The left flank of a tracked vehicle's upper hull joins the guard over the track to the deck; 40 a year are built. Sizes run from the front end of the flank's upright part, the vehicle's middle plane and the ground. The guard's upright flange has its outer face 428 mm out, from 397 to 419.5 mm high, with nine M4 nuts 404 mm up: at 16 mm, then every 124.5 mm from 166 mm on. The deck's underside is 526 mm high and takes M5 screws 364 mm out, at 156, 293, 446, 607, 834, 990 and 1,116 mm. The tail plate's edge is upright at 428 mm out as far as 480 mm high, then slopes in to 377 mm at 524 mm. The tail plate meets the flank at 1,205 mm and the deck's edge at 1,236 mm. In front, the cheek's edge is upright at 0 mm as far as 480 mm high, then leans forward and in to a point 61 mm ahead, 401 mm out and 504 mm high. From there the nose plate runs back to the deck at 121 mm. Its lip laps over the flank's slope and takes two 4 mm rivets, at 33 and 105 mm, 9 mm below the lip's upper edge. Half of a 500 N deck load comes down here. Air must get in through foam pads 200 x 28 mm, and rain should run off.

One sheet can do the whole section: an upright band, a shoulder at about 41 degrees and a ledge under the deck. Two bends make it, and they stiffen the long panel, so 2 mm S235 is enough. Cut by laser and bent, it needs no tools of its own at 40 a year.

The band laps over the guard's flange and hangs down to the same lower edge, so rain drips off outside the joint. Its nine holes are 4.5 mm. The ledge is 25 mm wide, which leaves about 12 mm of sheet inside the deck screws' line. Clinch nuts go in there, as nobody can hold a loose nut once the deck is on.

Three air slots, 180 x 16 mm, lie 441 mm up. At that height the foam pads behind them overlap each slot by 6 mm above and below and still clear the guard.

The front of the shoulder runs on to a point to meet nose and cheek, with two rivet holes for the nose plate.

The part in CadQuery (millimetres):

```python
"""Left shell. X runs to the tail, Y to the right side from the vehicle's middle plane, Z up from the ground.
The front end of the upright part lies at X = -441. The shell is drawn on the right side and mirrored at the end."""

import math
import cadquery as cq

CLEAR = {3: 3.4, 4: 4.5, 5: 5.5, 6: 6.6, 8: 9, 10: 11, 16: 17.5}  # clearance holes
CLINCH_HOLE = {4: 5.4, 5: 6.4, 6: 8.7}
RIVET_HOLE = 4.2
NOSE_X, TAIL_X = -748, 795
HULL_T = 2
BAND_Y, BAND_Z, BAND_X = 428, (397, 480), (-441, 764)
LEDGE_Y, LEDGE_Z, LEDGE_W = 377, 524, 25
DECK_X = -320
DECK_Z = LEDGE_Z + 2 * HULL_T
NOSE_Y, CREASE_X, CREASE_Z, PEAK_X = 290, -505, 506, -502
LIP_RIVET = 9
SHOULDER_RIVETS = (-410, -338)
VENT, VENT_Z, VENT_X = (180, 16), 441, [157 + i * 445 for i in (-1, 0, 1)]
BAND_SCREW_Z, BAND_SCREWS = 404, [-425, *(-275 + i * 124.5 for i in range(8))]
DECK_SCREW_Y, DECK_SCREWS = 364, (-285, -148, 5, 166, 393, 549, 675)
HOLE_DEPTH = 6  # to each side of the hole's place

SHOULDER_RUN = (BAND_Y - LEDGE_Y) / (LEDGE_Z - BAND_Z[1])
CHEEK_RUN = (BAND_Y - NOSE_Y) / (BAND_X[0] - NOSE_X)
SHOULDER_OUT = cq.Vector(0, 1, SHOULDER_RUN).normalized()
SHOULDER_W = math.hypot(BAND_Y - LEDGE_Y, LEDGE_Z - BAND_Z[1])
LEAN = math.degrees(math.atan(SHOULDER_RUN))  # of the shoulder's normal, up from Y


def shoulder_y(z, out=0):
    return BAND_Y - (z - BAND_Z[1]) * SHOULDER_RUN + out / SHOULDER_OUT.y


def cheek_y(x):
    return BAND_Y + (x - BAND_X[0]) * CHEEK_RUN


def nose_z(x):
    """Underside of the nose plate."""
    return CREASE_Z + (x - CREASE_X) * (DECK_Z - CREASE_Z) / (DECK_X - CREASE_X)


def on_shoulder(x):
    return cq.Vector(x, shoulder_y(nose_z(x), HULL_T), nose_z(x))


SHOULDER_LIP = (on_shoulder(CREASE_X) - on_shoulder(DECK_X)).cross(SHOULDER_OUT).normalized()


def setback(angle):
    """Distance from a sharp corner to the start of its bend, whose inside radius is HULL_T."""
    return HULL_T * math.tan(math.radians(angle) / 2)


def bent_flange(xs, center, angle, inner_end, outer_end):
    """A flange with its bend, which runs from the shoulder's normal to that angle about center."""

    def on_bend(radius, a):
        a = math.radians(a)
        return center[0] + radius * math.cos(a), center[1] + radius * math.sin(a)

    middle = (LEAN + angle) / 2
    inner, outer = HULL_T, 2 * HULL_T
    return (
        cq.Workplane("YZ", origin=(xs[0], 0, 0))
        .moveTo(*on_bend(inner, LEAN))
        .threePointArc(on_bend(inner, middle), on_bend(inner, angle))
        .lineTo(*inner_end)
        .lineTo(*outer_end)
        .lineTo(*on_bend(outer, angle))
        .threePointArc(on_bend(outer, middle), on_bend(outer, LEAN))
        .close()
        .extrude(xs[1] - xs[0])
    )


def side_shell():
    """Side band, shoulder and the ledge that the deck is screwed to."""
    knee_back, eave_back = setback(LEAN), setback(90 - LEAN)

    # shoulder, drawn on its inner face with local y up the slope
    slope = cq.Plane(origin=(0, BAND_Y, BAND_Z[1]), xDir=(1, 0, 0), normal=(-SHOULDER_OUT).toTuple())
    peak = (PEAK_X, (BAND_Y - cheek_y(PEAK_X)) / SHOULDER_OUT.z)  # where cheek, shoulder and nose meet
    flat = (
        cq.Workplane(slope)
        .center(0, (knee_back + SHOULDER_W - eave_back) / 2)
        .rect(4 * TAIL_X, SHOULDER_W - knee_back - eave_back)
        .extrude(5 * HULL_T, both=True)
    )
    shoulder = (
        cq.Workplane(slope)
        .polyline([(BAND_X[0], 0), (BAND_X[1], 0), (TAIL_X, SHOULDER_W), (DECK_X, SHOULDER_W), peak])
        .close()
        .extrude(-HULL_T)
        .intersect(flat)
    )

    band = bent_flange(
        BAND_X,
        (BAND_Y - HULL_T, BAND_Z[1] - knee_back),
        0,
        (BAND_Y, BAND_Z[0]),
        (BAND_Y + HULL_T, BAND_Z[0]),
    )
    ledge = bent_flange(
        (DECK_X + 3, TAIL_X - 3),
        (LEDGE_Y - eave_back, LEDGE_Z - HULL_T),
        90,
        (LEDGE_Y - LEDGE_W, LEDGE_Z),
        (LEDGE_Y - LEDGE_W, LEDGE_Z + HULL_T),
    )
    shell = shoulder.union(band).union(ledge)

    band_plane = cq.Workplane("XZ", origin=(0, BAND_Y, 0))
    vents = band_plane.pushPoints([(x, VENT_Z) for x in VENT_X]).slot2D(*VENT).extrude(-HULL_T)
    band_screws = (
        band_plane.pushPoints([(x, BAND_SCREW_Z) for x in BAND_SCREWS])
        .circle(CLEAR[4] / 2)
        .extrude(HOLE_DEPTH, both=True)
    )
    deck_screws = (
        cq.Workplane("XY", origin=(0, 0, LEDGE_Z))
        .pushPoints([(x, DECK_SCREW_Y) for x in DECK_SCREWS])
        .circle(CLINCH_HOLE[5] / 2)
        .extrude(HOLE_DEPTH, both=True)
    )
    shell = shell.cut(vents).cut(band_screws).cut(deck_screws)

    # rivets on the outer face of the nose plate's lips
    for x in SHOULDER_RIVETS:
        spot = on_shoulder(x) + SHOULDER_LIP * LIP_RIVET + SHOULDER_OUT * HULL_T
        rivet = (
            cq.Workplane(cq.Plane(origin=spot.toTuple(), xDir=(1, 0, 0), normal=SHOULDER_OUT.toTuple()))
            .circle(RIVET_HOLE / 2)
            .extrude(HOLE_DEPTH, both=True)
        )
        shell = shell.cut(rivet)
    return shell


piece = side_shell()

result = piece.mirror("XZ")
```
